- Guards a motor's fan and turns its air forward along the housing.
- Datum: the open front rim; sizes count rearward.
- Seats: four bosses on the shield, 58.9 mm from the axis, each with a radial M4 thread 5 mm behind the rim, 90° apart.
- Fan: 100 mm across, turning at 1,500 rpm from 19 to 37 mm. It draws air from behind and throws it outward.
- Shaft end: 12 mm thick, reaching 41.2 mm. A clip on it reaches 9 mm from the axis.
- Air leaves forward around a 102 mm shield.
- A 12 mm test finger must not reach the fan, and someone may lean a hand on the back.
- Room: 137 mm across, 76 mm long.
- 40 °C room, lint.
- 5,000 a year.

Moulded PP gives wall, grille and colour in one shot, with no painting. The cup is 122 mm across at the rim and 49 mm long, with 2 mm walls and 1° draft for a straight pull.

Ring slots 5.5 mm wide stop the finger. Six 3 mm spokes join the rings, and the grille is 7 mm deep so that it bears a hand. Its inner face lies at 42 mm, 5 mm from the fan. Within 10.5 mm of the axis the wall stays 2 mm thick, which leaves 5.8 mm behind the shaft end.

The core shuts off the slots, so the grille needs no slides. The four 4.5 mm screw holes would need them, and are drilled in a jig instead. With equal spacing and no notch, the cover fits in any of four positions.

The model, in CadQuery:

```python
"""Fan cover."""

import math
import cadquery as cq

SCREWS = 4
M4_CLEAR = 4.5
COVER_SCREW_ANGLE, COVER_SCREW_AT = 9.5, 8
COVER_D, COVER_L, COVER_WALL, COVER_CORNER, COVER_DRAFT, COVER_GAP = 122, 49, 2, 6, 1, 3
GRILLE_RADII, GRILLE_SLOT, GRILLE_SPOKES, GRILLE_SPOKE_W, GRILLE_DEPTH = (16, 24, 32, 40), 5.5, 6, 3, 7


def slope(degrees):
    return math.tan(math.radians(degrees))


def turned(corners):
    """A body of revolution about z from its (radius, z) corners."""
    return cq.Workplane("XZ").polyline(corners).close().revolve(360, (0, 0, 0), (0, 1, 0))


def cover_r(z):
    """Outside radius of the cover; here z counts from a plane COVER_GAP ahead of the rim, as COVER_SCREW_AT does."""
    return COVER_D / 2 - (z - COVER_GAP) * slope(COVER_DRAFT)


COVER_ANGLES = [COVER_SCREW_ANGLE + 360 / SCREWS * i for i in range(SCREWS)]


def cover_form(inset):
    """The cover as a solid: its outside, or with an inset its inside."""
    end = COVER_L - inset
    form = turned([(0, 0), (COVER_D / 2 - inset, 0), (cover_r(COVER_GAP + end) - inset, end), (0, end)])
    return form.edges(">Z").fillet(COVER_CORNER - inset)


def cover_body():
    cover = cover_form(0).cut(cover_form(COVER_WALL))
    hub, rim = GRILLE_RADII[0] - GRILLE_SLOT, GRILLE_RADII[-1] + GRILLE_SLOT  # inlet grille, deep enough to bear a hand
    cover = cover.union(
        turned([(hub, COVER_L - 1), (hub + 0.3, COVER_L - GRILLE_DEPTH), (rim - 0.3, COVER_L - GRILLE_DEPTH), (rim, COVER_L - 1)])
    )
    sketch = cq.Sketch()
    for r in GRILLE_RADII[::-1]:
        sketch = sketch.circle(r + GRILLE_SLOT / 2).circle(r - GRILLE_SLOT / 2, mode="s")
    for i in range(GRILLE_SPOKES // 2):  # each bar makes two opposite spokes
        sketch = sketch.rect(2 * rim, GRILLE_SPOKE_W, angle=360 / GRILLE_SPOKES * i, mode="s")
    sketch = sketch.vertices().fillet(0.8)
    slots = (
        cq.Workplane("XY", origin=(0, 0, COVER_L))
        .placeSketch(sketch)
        .extrude(-GRILLE_DEPTH, taper=-COVER_DRAFT)
    )
    return cover.cut(slots)


cover = cover_body()
screw_hole = (
    cq.Workplane("YZ", origin=(COVER_D / 2, 0, COVER_SCREW_AT - COVER_GAP))
    .circle(M4_CLEAR / 2)
    .extrude(2 * COVER_WALL, both=True)
)
for a in COVER_ANGLES:
    cover = cover.cut(screw_hole.rotate((0, 0, 0), (0, 0, 1), a))

result = cover
```
